Carry the drive from a gearmotor shaft to a two-part plastic track sprocket, and fix the sprocket's distance from the frame.

All z values run outboard from the frame plate's outer face. The shaft is 4 mm, ends at z = 10.6 and has a flat over its last 8 mm, 3.5 mm across. Two motor screw heads, 5.7 mm wide, sit 8.5 mm from the axis and rise to z = 2.5. The sprocket has a hexagon socket for 11.11 mm across flats, from z = 16.3 to 23.3. Beyond it are two plastic floors with 6.3 mm holes, ending at z = 26.7. An M3 x 8 screw with a 9 x 0.8 mm washer holds them from outside and must not crush them.

Torque is 0.3 N·m, 0.9 at stall, with 35 N of side pull. A hex key can reach in radially only near z = 6. We use 6,000 a year.

The hexagon socket makes 7/16 inch hexagon bar the natural stock: aluminium 6061-T6, turned from both ends, with the drive flats left as drawn.

The 4.02 mm bore has its floor at z = 10.6, so pushing the piece home on the shaft sets the sprocket's position. An M3 set screw at z = 6 bears on the flat. Its flat tip is 2 mm across, so at stall the tip's edge carries about 900 / 1 = 900 N, the hardest-worked point of the joint.

The hexagon's corners reach 6.4 mm from the axis and would cover the motor's screw heads, which start at 5.65 mm. The first 2 mm is therefore turned down to 9 mm.

At the outer end a 6 mm spigot passes through both plastic floors and stops at z = 26.66. The washer lands on it after nipping the plastic by 0.04 mm. The thread is 8.5 mm deep, for 7.2 mm of screw.

The part in FreeCAD (millimetres):

```python
"""Coupling. It is pushed on until the shaft meets the floor of its bore. The set screw comes from +y onto the flat; the sprocket's screw goes into the spigot."""

import math
import FreeCAD as App
import Part
from FreeCAD import Vector

SPROCKET_WALL = 1.7
SPROCKET_JOINT = 25  # where the halves meet
SPIGOT_D = 6
SPIGOT_NIP = 0.04
HEX_AF = 11.11
COUPLING_START = 1.2  # with the shaft's end on the floor of its bore
COUPLING_NOSE_D, COUPLING_NOSE_L = 9, 2  # turned down to clear the motor's screws
COUPLING_CHAMFER = 1.1  # on the hexagon's corners
COUPLING_BORE = 4.02  # for the 4 mm motor shaft
COUPLING_THREAD_L, COUPLING_DRILL_L = 8.5, 11
SET_SCREW_Z = 6  # on the shaft's flat; a key reaches it through the notches in the track's inner edge
SHEET = 1.9
SHAFT_L = 12.5
COUPLING_FLOOR = SHAFT_L - SHEET
COUPLING_END = SPROCKET_JOINT - SPROCKET_WALL
SPIGOT_END = SPROCKET_JOINT + SPROCKET_WALL - SPIGOT_NIP


def section(points):
    """A half section in the XZ plane, from corners (r, z) or (r, z, radius)."""
    corners = [Vector(p[0], 0, p[1]) for p in points]
    edges = []
    last = corners[-1]  # a sharp corner
    for i, p in enumerate(points):
        here = corners[i]
        if len(p) == 3:  # a rounded right angle
            a = (corners[i - 1] - here).normalize() * p[2]
            b = (corners[(i + 1) % len(corners)] - here).normalize() * p[2]
            middle = here + (a + b) * (1 - math.sqrt(0.5))
            edges.append(Part.LineSegment(last, here + a).toShape())
            edges.append(Part.Arc(here + a, middle, here + b).toShape())
            last = here + b
        else:
            edges.append(Part.LineSegment(last, here).toShape())
            last = here
    return Part.Face(Part.Wire(edges))


corner, bore, nose, spigot, cut = HEX_AF / math.sqrt(3), COUPLING_BORE / 2, COUPLING_NOSE_D / 2, SPIGOT_D / 2, COUPLING_CHAMFER
start, thread, drilled = COUPLING_START + COUPLING_NOSE_L, SPIGOT_END - COUPLING_THREAD_L, SPIGOT_END - COUPLING_DRILL_L
coupling = section([
    (bore + 0.3, COUPLING_START), (nose - 0.3, COUPLING_START), (nose, COUPLING_START + 0.3), (nose, start, 0.2), (corner - cut, start),
    (corner + 0.1, start + cut + 0.1), (corner + 0.1, COUPLING_END - cut - 0.1), (corner - cut, COUPLING_END), (spigot, COUPLING_END, 0.2),
    (spigot, SPIGOT_END - 0.3), (spigot - 0.3, SPIGOT_END), (1.5, SPIGOT_END), (1.5, thread), (1.25, thread), (1.25, drilled), (0, drilled - 0.45),
    (0, COUPLING_FLOOR), (bore, COUPLING_FLOOR, 0.1), (bore, COUPLING_START + 0.3)]).revolve(Vector(0, 0, 0), Vector(0, 0, 1), 360)

hexagon = [Vector(corner * math.cos(math.radians(60 * i)), corner * math.sin(math.radians(60 * i)), 0) for i in range(6)]
prism = Part.Face(Part.makePolygon(hexagon + hexagon[:1])).extrude(Vector(0, 0, SPIGOT_END + 1))
coupling = coupling.common(prism)

set_screw = Part.makeCylinder(1.5, HEX_AF, Vector(0, 0, SET_SCREW_Z), Vector(0, 1, 0))
coupling = coupling.cut(set_screw).removeSplitter()

result = coupling
Part.show(result)
```
